This pinion carries the elbow motor's torque across a robot's forearm to its reducer. All distances here run from the end face of the motor's hollow shaft, which has a 25 mm bore, 41 mm deep, with a keyway for an 8 × 7 × 20 mm key. On the way out the pinion passes a 40 mm hole, an oil seal with a 35 mm lip at 203 to 210 mm, and a 30 × 55 × 13 mm ball bearing at 211 to 224 mm, which must not locate it lengthwise. It then drives three gears of module 1.5 with 67 teeth, spaced round it at 63 mm radius, at 239 to 259 mm. Seal and bearing are already in the forearm when the motor is pushed in with its pinion. Peak torque is 108 N·m, speed 3,550 rpm, and we need 1,000 a year.

Fitting through the seal and bearing sets the order of diameters: teeth, bearing seat and seal land must grow in that order. A radius of 63 mm with 67-tooth gears gives 17 teeth, and their 28.5 mm tips pass the 30 mm bearing. Next come the bearing seat, a 35 mm seal land and a 36 mm shank that clears the 40 mm hole. The bearing seat is 14 mm long for a 13 mm ring, so the motor alone locates the pinion.

Behind the teeth the shaft drops to 21 mm, where the hob and grinding wheel run out. This is its thinnest section, and 108 N·m twists it with 59 MPa. Each of the three meshes carries 108/0.01275/3 = 2.8 kN, or about 310 MPa at the tooth root. That calls for a case-hardened steel, so I choose 16MnCr5: turned, keyed, hobbed 22 mm wide, hardened and ground. The 40 mm keyed end is slightly oversize and is chilled before it goes into the motor.

CAD program (CadQuery, mm):

```python
"""A3 pinion, for the elbow motor.

z runs from the toothed end toward the motor. The end face of the motor's hollow shaft, from which the brief measures, lies at z = 260.
"""

import math
import cadquery as cq

PRESS = 0.02
RING_FIT = 0.01
LEAD_IN = 0.5
B6006_BORE = 30
PINION_SEAL_BORE = 35
KEY_WIDTH, KEY_HEIGHT, KEY_LENGTH, KEY_SUNK = 8, 7, 20, 4  # DIN 6885 A
FLOAT = 1  # spare length of the bearing seat, which keeps the seal land's shoulder off the inner ring
BACKLASH = 0.12


def polar(radius, angle):
    return radius * math.cos(math.radians(angle)), radius * math.sin(math.radians(angle))


def half_tooth(module, teeth, radius):
    """Half the angle that a 20 degree involute tooth covers at that radius."""
    base = module * teeth / 2 * math.cos(math.radians(20))
    roll = math.acos(min(base / radius, 1))
    return math.degrees((math.pi / 2 - BACKLASH / module) / teeth + math.tan(math.radians(20)) - math.radians(20) - math.tan(roll) + roll)


def tooth_gaps(module, teeth, width):
    """The room around a spur gear with a tooth on +x."""
    pitch = module * teeth / 2
    root, tip = pitch - 1.25 * module, pitch + module
    foot = pitch * math.cos(math.radians(20))
    gear = cq.Workplane("XY")
    for k in range(teeth):
        middle = 360 * k / teeth
        at = lambda r, side: polar(r, middle + side * half_tooth(module, teeth, r))
        gear = gear.lineTo(*at(root, -1)) if k else gear.moveTo(*at(root, -1))
        gear = (
            gear.lineTo(*at(foot, -1))
            .threePointArc(at((foot + tip) / 2, -1), at(tip, -1))
            .lineTo(*at(tip, 1))
            .threePointArc(at((foot + tip) / 2, 1), at(foot, 1))
            .lineTo(*at(root, 1))
        )
    gear = gear.close().extrude(width)
    return cq.Workplane("XY").circle(module * (teeth / 2 + 2)).extrude(width).cut(gear)


MODULE, TEETH, WIDTH = 1.5, 17, 22
NECK = 36
PLANET_Z = (5, 25)
PINION_SHANK = 25
PINION_SUNK = 40
RV3_Y = 105
A3_MOTOR_Y = -134
ROTOR_END = 5  # stands out of a motor's flange

shoulder = RV3_Y + PLANET_Z[1] + 1 - A3_MOTOR_Y - ROTOR_END
end = shoulder + PINION_SUNK
tip_r = MODULE * (TEETH + 2) / 2
relief_r = 21 / 2
bearing_r = (B6006_BORE + RING_FIT) / 2
seal_r = PINION_SEAL_BORE / 2
neck_r = NECK / 2
shank_r = (PINION_SHANK + PRESS) / 2

# The turned blank, with a chamfer on each corner that stands out
blank = (
    cq.Workplane("XZ")
    .polyline([
        (0, 0),
        (tip_r - LEAD_IN, 0),
        (tip_r, LEAD_IN),
        (tip_r, WIDTH - LEAD_IN),
        (tip_r - LEAD_IN, WIDTH),
        (relief_r, WIDTH),
        (relief_r, 36),
        (bearing_r - LEAD_IN, 36),
        (bearing_r, 36 + LEAD_IN),
        (bearing_r, 49 + FLOAT),
        (seal_r - LEAD_IN, 49 + FLOAT),
        (seal_r, 49 + FLOAT + LEAD_IN),
        (seal_r, 61),
        (neck_r, 61 + neck_r - seal_r),
        (neck_r, shoulder - LEAD_IN),
        (neck_r - LEAD_IN, shoulder),
        (shank_r, shoulder),
        (shank_r, end - LEAD_IN),
        (shank_r - LEAD_IN, end),
        (0, end),
    ])
    .close()
    .revolve(360, (0, 0, 0), (0, 1, 0))
)

keyseat = (
    cq.Workplane("YZ", origin=(PINION_SHANK / 2 - KEY_SUNK, 0, shoulder + PINION_SUNK / 2))
    .slot2D(KEY_LENGTH, KEY_WIDTH, 90)
    .extrude(KEY_HEIGHT)
)

result = blank.cut(tooth_gaps(MODULE, TEETH, WIDTH)).cut(keyseat)
```
